A mower's plastic blade disc turns at 3,000 rpm on an 8 mm motor spindle, and this part joins the two. With heights from the blades' underside, the spindle's shoulder, 10 mm across, faces down at 17.5 mm, and its M4-tapped end is at 2.4 mm. It carries a 2 × 2 key, 10 mm long, that stands 0.8 mm out. The disc's upper face lies at 4.5 mm. It has a 16.2 mm centre hole and three holes for M4 screws on a 31 mm circle, put in from below. Above, the part enters a 21.6 mm opening in the motor's flange, beside which screw heads hang down to 13.8 mm. Torque peaks at 0.3 N m and reverses. Wet clippings surround it, and blades must run true. 10,000 a year.

Running true means that bore, spigot and disc seat must share one axis, so they are cut in one chucking from 6061-T6 bar. Aluminium is light, machines fast and stands wet grass.

A 16 mm spigot centres the disc, and a 44 mm flange, 6 mm thick, gives it a wide flat seat so that it doesn't wobble. Three M4 threads in the flange take the disc's screws. The flange's top is at 10.5 mm, 3.3 mm below the motor's screw heads.

An 18 mm neck runs up into the motor flange's opening, with 1.8 mm to spare all round, and stops on the spindle's shoulder. The hub's lower end is at 2 mm, 0.4 mm below the spindle's, so a screw and washer there pull the hub hard against the shoulder.

The broached keyway takes the torque: 0.3 N m is about 70 N on 0.8 × 10 mm of key, or 9 MPa. A chamfer at the top of the bore clears the shoulder's corner.

CAD program (FreeCAD, mm):

```python
"""Blade hub."""

import math
import FreeCAD as App
import Part
from FreeCAD import Vector

DISC_Z = (1.5, 4.5)
HUB_SCREW_R = 15.5
SPINDLE = 8


def slab(x, y, z):
    """A box between the limits x, y and z."""
    return Part.makeBox(x[1] - x[0], y[1] - y[0], z[1] - z[0], Vector(x[0], y[0], z[0]))


def turned(profile):
    """A solid of revolution about Z from its half section (r, z)."""
    points = [Vector(r, 0, z) for r, z in profile]
    face = Part.Face(Part.makePolygon(points + points[:1]))
    return face.revolve(Vector(0, 0, 0), Vector(0, 0, 1), 360)


HUB = {"spigot": 16, "flange": 44, "neck": 18, "low": 2, "flange top": DISC_Z[1] + 6, "top": 17.5, "key": (2, 5)}

spigot, flange, neck = (HUB[k] / 2 for k in ("spigot", "flange", "neck"))
bore = SPINDLE / 2

# the spindle bore and its 90 degree countersink are part of the section
hub = turned([(bore, HUB["low"]), (spigot - 0.5, HUB["low"]), (spigot, HUB["low"] + 0.5), (spigot, DISC_Z[1]), (flange, DISC_Z[1]), (flange, HUB["flange top"]),
              (neck, HUB["flange top"]), (neck, HUB["top"] - 0.5), (neck - 0.5, HUB["top"]), (bore + 0.4, HUB["top"]), (bore, HUB["top"] - 0.4)])
hub = hub.cut(slab((0, HUB["key"][1]), (-HUB["key"][0] / 2, HUB["key"][0] / 2), (0, 20)))
for angle in (60, 180, 300):
    a = math.radians(angle)
    hub = hub.cut(Part.makeCylinder(2, 20, Vector(HUB_SCREW_R * math.cos(a), HUB_SCREW_R * math.sin(a), 0)))

result = hub
Part.show(result)
```
